- Covers the belt in the forearm of a robot that carries wafer pods, so that belt dust stays inside.
- Datum: elbow axis, on the forearm's top rim; x runs to the wrist axis, 190 away.
- The forearm is an open trough with round ends of 42 mm radius and a 6 mm wall all round.
- Inside, a belt roller reaches to 0.5 below the rim.
- At the wrist a turning hub, 56 in diameter, comes up through the lid.
- A fork turns on that hub, with its underside 5 above the rim, and sweeps over the lid.
- No load but its own weight and a wiping hand.
- ISO class 4 air; alcohol and pure water for cleaning.
- Taken off to change the belt.
- Build rate: 24 a year.

Height is the tight dimension. The fork sweeps 5 mm above the rim and the belt roller stops 0.5 mm below it, so the lid is a flat plate with no ribs on either face. At 3 mm it leaves 2 mm under the fork and still takes a whole M3 countersunk head, which is about 1.9 mm deep. A cap screw's 3 mm head would catch the fork.

The outline follows the forearm and laps 1 mm over its edge. A 58 mm hole passes the wrist's hub with 1 mm all round: enough to turn freely, yet a narrow way out for dust. The elbow end stays closed.

Four M3 screws stand in the middle of the 6 mm walls, 140 mm apart along the arm and 78 across, so once the fork is off, the lid comes off quickly for a new belt.

I mill it from 6061 plate, which does outline, hole and countersinks in one set-up. Anodising gives a hard skin that stands the wiping.

The part in CadQuery (millimetres):

```python
"""Forearm lid. z = 0 is the forearm's underside, 32 below the datum on its top rim."""

import cadquery as cq

CLEARANCE = {3: 3.4, 4: 4.5, 5: 5.5, 6: 6.6, 8: 9, 10: 11, 12: 13.5}

LINK = 190
FORE_H = 32
FORE_LID = 3
ELBOW_R = 42
LINK_WALL = 6
LID_LAP = 1
SCREW_M = 3
SCREW_Y = ELBOW_R - LINK_WALL / 2
FORE_LID_SCREWS = [(x, y) for x in (25, LINK - 25) for y in (-SCREW_Y, SCREW_Y)]

lid = (
    cq.Workplane("XY", origin=(0, 0, FORE_H))
    .center(LINK / 2, 0)
    .slot2D(LINK + 2 * (ELBOW_R + LID_LAP), 2 * (ELBOW_R + LID_LAP))
    .extrude(FORE_LID)
    .faces(">Z")
    .workplane(origin=(0, 0, 0))
    .pushPoints([(LINK, 0)])
    .hole(58)
    .faces(">Z")
    .workplane(origin=(0, 0, 0))
    .pushPoints(FORE_LID_SCREWS)
    .cskHole(CLEARANCE[SCREW_M], 2 * 1.12 * SCREW_M, 90)
)

result = lid
```
